Inside a driven wheel's hub, this cap closes the fixed axle, steadies the outer ends of three planet pins and carries the wheel's outer bearing. From its face on the axle: 20 mm pins on a 108 mm circle project 13 mm, M10 threads lie between them on 120 mm, a turning disc with an 80 mm bore passes at 18 mm, and a 6210 bearing (50 × 90 × 20) starts at 22 mm, followed by an 11 mm wide M50 × 1.5 nut. A collar on the disc, 160 mm inside, comes to 15 mm, and the hub's cover turns past the outer end at 55 mm. At worst the bearing brings 16 kN radially and 5 kN axially. Grease must pass from an M6 nipple at the outer end to a 5 mm hole in the sun gear on the inner side. 200 a year.

Bearing journal, nut thread and pin seats have to stand true to one another, so cap and stub are one piece, turned from C45. Where the journal starts, 16 kN acts 10 mm away: 160 N·m on a 50 mm round is only 13 MPa.

The cap is 148 across and 16 thick, which leaves 2 mm to the turning disc. Pin seats 13.2 deep take the pins with a slide fit, and a 10 mm hole behind each lets air and grease out as the cap goes on. The three M10 heads are sunk 11, so they stay clear of the disc too, with 5 mm of steel under them.

A 58 mm shoulder sets the bearing, and a 3 mm relief lets the thread run out beside it. A 5 mm bore runs through the middle for the grease; the nipple is sunk 3 at its outer end.

CAD program (CadQuery, mm):

```python
"""Axle cap, about the wheel's axis: its face on the axle lies on z = 15, and the journal points along +Z."""

import cadquery as cq

SUN_TEETH, PLANET_TEETH, PLANETS = 18, 54, 3
SECOND_M = 1.5
SECOND_R = SECOND_M * (SUN_TEETH + PLANET_TEETH) / 2
SECOND_MID = 3
SECOND_W = 24
SLIP = 0.03  # a seat that slides over a 20 h6 pin is this much over size
CAP_FACE = SECOND_MID + SECOND_W / 2
CAP_D = 148
CAP_T = 16
CAP_PCD = 120
SHOULDER_D = 58
SECOND_PIN = 20
PIN_DEPTH = 13.2
PIN_VENT = 10
GREASE_BORE, NIPPLE_ROOM, NIPPLE_SINK, NIPPLE_THREAD = 5, 12, 3, 8
OUTER_BEARING = (50, 90, 20, 37)  # 6210
NUT_FACE, NUT_W = OUTER_BEARING[3] + OUTER_BEARING[2], 11  # KM10, M50 x 1.5
CLEAR = {3: 3.4, 4: 4.5, 5: 5.5, 6: 6.6, 8: 9, 10: 11, 12: 13.5}
COUNTERBORE = {4: (8, 4.5), 5: (9.5, 5.5), 8: (14, 9), 10: (18, 11), 12: (20, 13)}  # diameter, depth
LEAD = 0.5  # lead-in chamfer

NUT_RELIEF = (47.6, 3, NUT_FACE + 1)


def groove(root, width, middle):
    return (
        cq.Workplane("XY", origin=(0, 0, middle - width / 2))
        .circle(root / 2 + 10)
        .circle(root / 2)
        .extrude(width)
    )


# flange, bearing shoulder and journal
cap = (
    cq.Workplane("XY", origin=(0, 0, CAP_FACE))
    .circle(CAP_D / 2)
    .extrude(CAP_T)
    .edges("%CIRCLE")
    .chamfer(LEAD)
    .faces(">Z")
    .workplane()
    .circle(SHOULDER_D / 2)
    .extrude(OUTER_BEARING[3] - CAP_FACE - CAP_T)
    .faces(">Z")
    .edges()
    .chamfer(LEAD)
    .faces(">Z")
    .workplane()
    .circle(OUTER_BEARING[0] / 2)
    .extrude(NUT_FACE + NUT_W - OUTER_BEARING[3])
    .faces(">Z")
    .edges()
    .chamfer(1)
    .cut(groove(*NUT_RELIEF))
)

# Reamed, flat-bottomed seats that slide over the pins' ends, with a vent behind each.
pin_d = SECOND_PIN + SLIP
cap = (
    cap.copyWorkplane(cq.Workplane("XY", origin=(0, 0, CAP_FACE)))
    .polarArray(SECOND_R, 0, 360, PLANETS)
    .circle(pin_d / 2)
    .cutBlind(PIN_DEPTH)
    .polarArray(SECOND_R, 0, 360, PLANETS)
    .circle(round(pin_d - 0.3, 1) / 2)
    .cutBlind(PIN_DEPTH + 0.5)
    .polarArray(SECOND_R, 0, 360, PLANETS)
    .circle(PIN_VENT / 2)
    .cutBlind(CAP_T)
)

# cap bolts
cap = (
    cap.copyWorkplane(cq.Workplane("XY", origin=(0, 0, CAP_FACE + CAP_T)))
    .polarArray(CAP_PCD / 2, 60, 360, PLANETS)
    .cboreHole(CLEAR[10], *COUNTERBORE[10])
)

# grease nipple and its bore
result = (
    cap.faces(">Z")
    .workplane()
    .cboreHole(GREASE_BORE, NIPPLE_ROOM, NIPPLE_SINK)
    .faces(">Z")
    .workplane()
    .hole(6, NIPPLE_SINK + NIPPLE_THREAD)
)
```
